Twelve coils end in 24 upright wires at the rear of a motor. One part is to join them, four coils in series to a phase and three phases in star, and carry two headers and a thermal switch.

From the shaft's axis, seen from the motor's front, with y up and angles anticlockwise from x:

- Coil wires: 0.71 mm, at radii 21.65 and 34.45 mm, at 15° and every 30° on.
- Phase header: 1.1 mm square pins at x = -7.5, -2.5 and 2.5, y = 28 mm.
- Thermal switch: 0.71 mm legs at radius 33.8 mm; its header's 0.64 mm square pins at 30.8 mm. Both pairs lie 1.25 mm either side of the 30° line.
- Support: three 1.5 mm pegs at radius 35.85 mm, at 7°, 157° and 277°.
- Room: radius 19 to 37.3 mm.

Current is 4.3 A rms, 19 A crest for short peaks, at up to 140 °C. 4,000 a year.

Soldered joints at fixed places, with crossing connections between them, make this a circuit board. It has four layers: one for each phase and one for the star point, so no phase crosses another in its own layer. All are of 70 µm copper.

The board is an FR4 ring 1.6 mm thick, from radius 20 to 36.2 mm. That leaves over 1 mm of rim beyond both rows of coil holes. Between the rows lie 11.7 mm for wide tracks and the headers' holes.

Holes are 1.1 mm for the wires and the small pins, whose diagonal is 0.9 mm. The phase pins have a diagonal of 1.56 mm and get 1.8 mm. A plated hole may come out 0.1 mm small, which still leaves 0.14 mm; a 1.6 mm hole has only 0.04 mm to spare, so pins might not enter.

The pegs enter notches 1.6 mm wide, open at the rim, because closed holes would leave no edge there. Their uneven spacing lets the board on one way only. The laminate must be a grade for 140 °C.

CAD program (OpenSCAD, mm):

```openscad
// Winding board. Joins four coils a phase in series and the three phases in star, and carries the headers for phases and thermal switch.
// z = 0 is its rear face, on which the headers stand; z points to the motor's front.

$fn = 96;

SLOTS = 12;
HALF_SLOT = 180 / SLOTS;
TOOTH_ANGLES = [for (k = [0 : SLOTS - 1]) HALF_SLOT * (2 * k + 1)];
COIL_SPAN = [21.9, 34.2];
TAIL_R = [COIL_SPAN[0] - 0.25, COIL_SPAN[1] + 0.25];
BOARD_R = [20, 36.2];
BOARD_THICK = 1.6;
TAIL_HOLE_D = 1.1;
PIN_HOLE_D = 1.8;
BOARD_PEG_AT = [35.5, 5];
BOARD_PEG_D = 1.5;
BOARD_PEG_TEETH = [0, 5, 8];
PHASE_PINS = [[-7.5, 28], [-2.5, 28], [2.5, 28]];  // U, V, W
SWITCH_ANGLE = 30;
SWITCH_PITCH = 2.5;
SWITCH_LEG_R = 33.8;
SWITCH_HEADER_R = 30.8;

function polar(radius, angle) = radius * [cos(angle), sin(angle)];

TAILS = [for (a = TOOTH_ANGLES, r = TAIL_R) polar(r, a)];
SWITCH_LEGS = [for (side = [-1, 1]) [SWITCH_LEG_R, side * SWITCH_PITCH / 2]];
SWITCH_PINS = [for (side = [-1, 1]) [SWITCH_HEADER_R, side * SWITCH_PITCH / 2]];

module discs(points, diameter) {
    for (p = points)
        translate(p) circle(d = diameter);
}

module peg_slot() {
    rotate(atan2(BOARD_PEG_AT[1], BOARD_PEG_AT[0]))
        hull()
            for (out = [0, 2])
                translate([norm(BOARD_PEG_AT) + out, 0]) circle(d = BOARD_PEG_D + 0.1);
}

module board_outline() {
    difference() {
        circle(BOARD_R[1], $fn = 360);
        circle(BOARD_R[0], $fn = 360);
        // the pegs' places are given on their own part, which is fitted turned over: x changes sign
        mirror([1, 0])
            for (k = BOARD_PEG_TEETH)
                rotate(TOOTH_ANGLES[k]) peg_slot();
    }
}

linear_extrude(BOARD_THICK)
    difference() {
        board_outline();
        discs(TAILS, TAIL_HOLE_D);
        rotate(SWITCH_ANGLE) discs(concat(SWITCH_LEGS, SWITCH_PINS), TAIL_HOLE_D);
        discs(PHASE_PINS, PIN_HOLE_D);
    }
```
